- Job: front and sides of the housing of a cooler hung on a cabinet wall, indoors. It comes off for service.
- Datum: centre line, foot of the unit, wall face.
- Chassis inside it: 283.8 wide, 458.4 high, 151 deep. Its front corners are cut off at about 45°, at least 15 each way. Only a rim 15 high at the foot has the full depth; behind the filter panel's hooks, which reach back to 148 from the wall face, it is 145 deep. M4 threads in both sides, 8 from the wall face, at heights 18, 230 and 442.
- A slotted roof plate closes the top; its upper face is at 460.
- A filter panel hangs in front on four flat hooks, 1 thick and 13.5 tall, at 110.5 each side. They rest at heights 262.5 and 343.5, drop 8 behind the sheet and grip up to 1.7.
- Air enters through the panel's holes, a field about 200 x 114 centred at height 303.
- A controller needs an opening of 71 x 29, centred 59.5 right at height 80.
- Room: 325 wide, 165 from the wall face.
- 3,000 a year. All sizes in mm.

The cover has to slip over a welded chassis whose bends scatter, and still line up with six threads. I fold it from 1 mm DC01 steel, punched flat and powder coated. At 3,000 a year that needs no dedicated tool.

Width follows from the chassis: 283.8 + 2 x 0.6 play + 2 x 1 sheet = 287 mm. A depth of 153 mm leaves 1 mm in front of the chassis. The screw holes are 5.5 mm for M4, so each screw can float 0.75 mm.

Four 45° folds make two 15 mm chamfers in place of square front corners. The inside radius is one thickness.

The air window is 200 x 112 mm. The hook slots beside it are 2.5 x 15 mm: 13.5 mm hooks pass while lifted, then drop behind the sheet. A strip of 9 mm remains between window and slots. At 1 mm, the sheet leaves the hooks 0.7 mm of play.

The part in build123d (millimetres):

```python
"""Cover."""

from itertools import pairwise
from math import radians, tan
from build123d import *

SHEET = 1
SEAM = 0.2
FLOAT_HOLE = 5.5
SIDES = (-1, 1)
WIDTH, DEPTH, HEIGHT, CHAMFER = 287, 153, 460, 15
COVER_SCREWS = [(-8, z) for z in (18, HEIGHT / 2, HEIGHT - 18)]
AIR_WINDOW = (200, 112)
PLAN = [(-WIDTH / 2, 0), (-WIDTH / 2, CHAMFER - DEPTH), (CHAMFER - WIDTH / 2, -DEPTH),
        (WIDTH / 2 - CHAMFER, -DEPTH), (WIDTH / 2, CHAMFER - DEPTH), (WIDTH / 2, 0)]
HOLDER_W = 222
HOLDER_Z = 303
HOOK_SLOT = (2.5, 15)
HOOK_Z = (48, -33)
THERMOSTAT_X, THERMOSTAT_Z = 59.5, 80
PANEL_HOLE = (71, 29)  # the standard opening for panel thermostats


def flat(plane, outline, start, t=SHEET):
    """A flat piece of sheet."""
    with BuildPart() as part:
        with BuildSketch(plane.offset(start)):
            Polygon(*outline, align=None)
        extrude(amount=t, dir=plane.z_dir)
    return part.part


def bent(plane, corners, start, end, t=SHEET, closing=(), radius=None):
    """A folded strip, its metal to the left of the corners. Closing legs are wider, to shut a box's seams."""
    r, ways = radius or t, [(Vector(b) - Vector(a)).normalized() for a, b in pairwise(corners)]
    setbacks = [0, *[(r + t if u.cross(v).Z > 0 else r) * tan(radians(u.get_angle(v) / 2)) for u, v in pairwise(ways)], 0]
    legs = []
    for (a, b), way, (before, after) in zip(pairwise(corners), ways, pairwise(setbacks)):
        a, b, left = Vector(a) + way * before, Vector(b) - way * after, Vector(-way.Y, way.X) * t
        legs.append([a, b, b + left, a + left])
    with BuildPart() as part:
        with BuildSketch(plane.offset(start)):
            with BuildLine():
                Line(legs[0][0], legs[0][3])
                for leg in legs:
                    Line(leg[0], leg[1])
                    Line(leg[3], leg[2])
                for (leg, following), way in zip(pairwise(legs), ways):
                    TangentArc(leg[1], following[0], tangent=way)
                    TangentArc(leg[2], following[3], tangent=way)
                Line(legs[-1][1], legs[-1][2])
            make_face()
        extrude(amount=end - start, dir=plane.z_dir)
        for i in closing:
            add(flat(plane, legs[i], start - t + SEAM, end - start + 2 * (t - SEAM)))
    return part.part


with BuildPart() as part:
    add(bent(Plane.XY, PLAN, 0, HEIGHT - SHEET))
    with BuildSketch(Plane.XZ.offset(DEPTH)):
        with Locations((0, HOLDER_Z)):
            Rectangle(*AIR_WINDOW)
            with Locations([(s * (HOLDER_W - SHEET) / 2, z) for s in SIDES for z in HOOK_Z]):
                Rectangle(*HOOK_SLOT)
        with Locations((THERMOSTAT_X, THERMOSTAT_Z)):
            Rectangle(*PANEL_HOLE)
    extrude(amount=-SHEET, mode=Mode.SUBTRACT)
    with Locations(Plane.YZ), Locations(COVER_SCREWS):
        Hole(FLOAT_HOLE / 2)

result = part.part
```
